A conveyor roller is a tube that turns on ball bearings around a fixed shaft. This part holds a bearing in the tube's end.

Datum: the tube's end face.
- The tube is bored 44.5 mm for a depth of 32 mm, down to a shoulder.
- Bearing: 15 x 32 x 9 mm, its outer face flush with the datum.
- An 18 mm shaft passes through behind the bearing.
- Belt pull: 450 N on each bearing, always in the same direction while the tube and outer ring turn.
- The roller must run true, and nothing may work loose.
- The bearing's internal clearance must survive assembly.
- 180 a year.

Since the outer ring turns under a pull that stays still, a loose ring would creep in its seat. The seat is therefore bored 31.98 mm, 0.02 mm under the ring, and 9 mm deep. The 26 mm bore behind it leaves a 3 mm shoulder for the ring and clears the 18 mm shaft.

The plug is turned from aluminium bar. Its outside is 44.58 mm, a press of 0.08 mm in the tube. Pressed along its full length, it would also be squeezed around the bearing. So the outer 11 mm is turned down to 44.3 mm, past the 9 mm seat, and only the inner part grips.

Outside and seat are cut in one chucking, which keeps them concentric. Small chamfers lead the plug into the tube and the bearing into the plug.

The model, in CadQuery:

```python
"""Bearing plug, built up from its inner end: the tube's end face, the datum, is at z = 32."""

import cadquery as cq

PLUG_SEAT, PLUG_L, PLUG_PRESS, PLUG_BORE = 44.5, 32, 0.08, 26
PLUG_RELIEF, PLUG_RELIEF_L = 0.2, 12  # the tube doesn't squeeze a plug over its bearing
BEARINGS = {"6002": (15, 32, 9), "6000": (10, 26, 8), "6901": (12, 24, 6), "686": (6, 13, 5)}
RING_PRESS = 0.02


def turned(*steps):
    """The half section of a round piece, as (diameter, z) corners."""
    return cq.Workplane("XZ").polyline([(d / 2, z) for d, z in steps]).close()


PLUG_D = PLUG_SEAT + PLUG_PRESS


def ring_seat(bearing):
    """The bore and depth that hold a bearing's outer ring."""
    _, d, wide = BEARINGS[bearing]
    return d - RING_PRESS, wide


PLUG_OUTSIDE = [
    (PLUG_SEAT - PLUG_RELIEF, PLUG_L),
    (PLUG_SEAT - PLUG_RELIEF, PLUG_L - PLUG_RELIEF_L + 1),
    (PLUG_D, PLUG_L - PLUG_RELIEF_L),
]

seat, wide = ring_seat("6002")
plug = turned(
    (PLUG_BORE, 0),
    (PLUG_D - 1, 0),
    (PLUG_D, 0.5),
    *reversed(PLUG_OUTSIDE),
    (seat + 1, PLUG_L),
    (seat, PLUG_L - 0.5),
    (seat, PLUG_L - wide),
    (PLUG_BORE, PLUG_L - wide),
).revolve(360, (0, 0, 0), (0, 1, 0))

result = plug
```
